The barrel is the outer tube of a probe that hangs partly in water at up to 40 °C. It joins the optical head below to a cap above and houses a circuit board, which is potted in resin afterwards.

Measure from the head's shoulder, z 0, where the barrel begins. Head and cap each enter it with a spigot Ø32.9 × 12, to be cemented. The board is 26 wide and 1.6 thick, with its back face 5 off the axis, and reaches from z 13 to z 112. The cap's spigot must stay at least 1 mm above it.

Outside, the barrel slides through bores of 38.5 and a slit clamp ring of 38.2 bore, 6 high. The ring grips between z 62 and 68 with up to 480 N of squeeze in all. We build 200 probes a year.

With the board ending at 112 and a 12 mm spigot above it, a length of 125.5 leaves 1.5 mm between them.

White PVC tube is turned outside to 38.1, since the clamp ring allows only 0.1 mm. PVC also takes solvent cement at both ends. The 31 mm bore clears the board's corners, 13.9 from the axis, by 1.6 mm, and resin fills that space.

Each end is bored to a socket of Ø33 × 12.5. The 0.1 mm of play and the spare 0.5 mm of depth take the cement. The wall is 2.55 mm at the sockets and 3.55 mm where the ring grips. There 480 N over π × 38.1 × 6 mm² is 0.7 MPa, which puts about 4 MPa of hoop stress in the wall, low for PVC.

CAD program (FreeCAD, mm):

```python
"""Probe barrel."""

import FreeCAD as App
import Part
from FreeCAD import Vector

PROBE_D = 38.1
BARREL_L = 125.5
BARREL_BORE = 31
SOCKET_D = 33
SOCKET_L = 12.5

barrel = Part.makeCylinder(PROBE_D / 2, BARREL_L)
bore = Part.makeCylinder(BARREL_BORE / 2, BARREL_L)
bottom_socket = Part.makeCylinder(SOCKET_D / 2, SOCKET_L)
top_socket = Part.makeCylinder(SOCKET_D / 2, SOCKET_L, Vector(0, 0, BARREL_L - SOCKET_L))

result = barrel.cut(bore).cut(bottom_socket).cut(top_socket)
Part.show(result)
```
